- Job: joins a drive's output bearing, the fixed ring of its strain wave gear and the vehicle's mounting plate. 3,000 a year.
- Datum: the axis and the rear face, where an adapter is clamped by eight M5 screws on a 96 mm circle, first at 22.5°, reaching 7 mm in.
- Gear ring, ductile iron: 84.99 mm across, front face 6 mm ahead of the datum; sixteen M4 screws on a 75 mm circle, first at 11.25°, reaching 6.2 mm.
- Bearing race, steel: 85 mm across, seated 27.5 mm ahead; 70 mm bore, 3.3 mm deep; sixteen M3 screws on a 78.5 mm circle, first at 0°, reaching 5 mm. Ring and race need 0.01 mm centring.
- A cup 62.6 mm across turns inside.
- Plate: rear face 10 mm ahead, bore 86 mm; eight M5 screws on the 96 mm circle, first at 0°. A rail stands 53 mm away at 0°.
- Load: 110 N m, and 2.9 kN sideways 64 mm ahead.
- Indoors; warms by 40 °C.

A steel race and an iron ring must stay centred within 0.01 mm while everything warms by 40 °C. An aluminium spigot of 70 mm would outgrow its race by 12 × 10⁻⁶ × 70 × 40 = 0.034 mm and jam, so the case is C45. It is turned from thick-walled tube, since the middle is empty anyway, then drilled, tapped and blackened for indoor use.

The front spigot is 69.99 mm and 3 mm long; the ring's seat is 85 mm and 6 mm deep. Between them a 66 mm bore clears the cup by 1.7 mm all round and leaves a shoulder for the M4 threads. These and the M3 threads come from opposite ends, and their drilled holes stop about 4 mm apart.

The flange is 107 mm across and 10 mm thick. Its eight threads alternate with eight 5.5 mm holes on the same circle. An 86 mm pilot, 5.5 mm long, centres it in the plate. A flat 50 mm from the axis clears the rail and opens one hole into a slot.

The model, in build123d:

```python
"""Reducer case."""

import math
from build123d import *

LEAD, EDGE, ROOT = 0.5, 0.3, -0.5  # lead-in chamfer, edge break, radius in a shoulder (negative: round)
CLOSE = 0.01  # play on the diameter of the spigot that centres the bearing race
PITCH = {2.5: 0.45, 3: 0.5, 4: 0.7, 5: 0.8, 6: 1, 8: 1.25}
TAP_DRILL = {2.5: 2.05, 3: 2.5, 4: 3.3, 5: 4.2, 6: 5, 8: 6.8}
CLEAR = {2.5: 2.9, 3: 3.4, 4: 4.5, 5: 5.5, 6: 6.6, 8: 9}
POINT, RUN_OUT = 140, 2  # drill point; pitches of drilled hole under a thread
BODY_D = 85
RACE_PCD = 78.5
RACE_SCREWS = 16
RACE_PILOT = 70
FLANGE_D, FLANGE_T, FLANGE_FLAT, FLANGE_PCD = 107, 10, 50, 96
PILOT_D = 86
PILOT_L = 5.5
CASE_L = 27.5
CASE_BORE, CASE_SPIGOT_L, RING_SEAT = 66, 3, 6
RACE_THREAD = 6.5
RING_THREAD = 7.5
RING_D = 85
RING_PCD = 75
RING_SCREWS = 16


def tan(degrees):
    return math.tan(math.radians(degrees))


def polar(r, degrees):
    return r * math.cos(math.radians(degrees)), r * math.sin(math.radians(degrees))


def circle_of(d, count, start=0):
    return [polar(d / 2, start + 360 * k / count) for k in range(count)]


RACE_HOLES = circle_of(RACE_PCD, RACE_SCREWS)
RING_HOLES = circle_of(RING_PCD, RING_SCREWS, 180 / RING_SCREWS)
MOUNT_HOLES = circle_of(FLANGE_PCD, 8)
ADAPTER_HOLES = circle_of(FLANGE_PCD, 8, 22.5)
CASE_END = -CASE_L - CASE_SPIGOT_L
CASE_OUTSIDE = [((RACE_PILOT - CLOSE) / 2, CASE_END, EDGE), ((RACE_PILOT - CLOSE) / 2, -CASE_L), (BODY_D / 2, -CASE_L, EDGE), (BODY_D / 2, -FLANGE_T - PILOT_L - LEAD),
                (PILOT_D / 2, -FLANGE_T - PILOT_L), (PILOT_D / 2, -FLANGE_T, ROOT), (FLANGE_D / 2, -FLANGE_T, LEAD), (FLANGE_D / 2, 0, EDGE)]
CASE_INSIDE = [(RING_D / 2, 0, EDGE), (RING_D / 2, -RING_SEAT), (CASE_BORE / 2, -RING_SEAT, LEAD), (CASE_BORE / 2, CASE_END, EDGE)]


def eased(points):
    """A closed outline with its corners chamfered or rounded: (r, z, radius of the arc that ends there, + turning left, or 0)."""
    path = []
    for before, (r, z, *size), after in zip(points[-1:] + points[:-1], points, points[1:] + points[:1]):
        if not size:
            path.append((r, z, 0))
            continue
        corner = Vector(r, z)
        back, on = (Vector(*before[:2]) - corner).normalized(), (Vector(*after[:2]) - corner).normalized()
        leg = size[0] if size[0] > 0 else -size[0] / tan(back.get_angle(on) / 2)
        start, end = corner + back * leg, corner + on * leg
        path += [(start.X, start.Y, 0), (end.X, end.Y, math.copysign(min(size[0], 0), on.cross(back).Z))]
    return path


def section(points, plane=Plane.XZ):
    """A sketch through such corners: half of a round piece, unless another plane is named."""
    path = eased(list(points))
    with BuildSketch(plane) as half:
        with BuildLine():
            for (*start, _), (*end, radius) in zip(path[-1:] + path[:-1], path):
                if math.dist(start, end) > 1e-6:
                    RadiusArc(tuple(start), tuple(end), -radius) if radius else Line(tuple(start), tuple(end))
        make_face()
    return half.sketch


def tapped_hole(size, depth):
    """A blind thread with its drilled run-out, from z = 0 down."""
    core, bottom = TAP_DRILL[size] / 2, -depth - RUN_OUT * PITCH[size]
    with BuildPart() as hole:
        revolve(section([(0, 0), (size / 2, 0), (size / 2, -depth), (core, -depth), (core, bottom), (0, bottom - core / tan(POINT / 2))]), Axis.Z)
    return hole.part


def from_rear(points, z):
    return [Location((x, y, z)) for x, y in points]


def from_front(points, z):
    return [Location((x, y, z), (180, 0, 0)) for x, y in points]


front, rear = tapped_hole(3, RACE_THREAD), tapped_hole(4, RING_THREAD)
with BuildPart() as case:
    revolve(section(CASE_OUTSIDE + CASE_INSIDE), Axis.Z)
    with Locations(*MOUNT_HOLES):
        Hole(CLEAR[5] / 2)
    with Locations(*ADAPTER_HOLES):
        Hole(5 / 2)
    with Locations(*from_front(RACE_HOLES, -CASE_L)):
        add(front, mode=Mode.SUBTRACT)
    with Locations(*from_rear(RING_HOLES, -RING_SEAT)):
        add(rear, mode=Mode.SUBTRACT)
    split(bisect_by=Plane.YZ.offset(FLANGE_FLAT), keep=Keep.BOTTOM)  # the flat opens one mounting hole into a slot

result = case.part
```
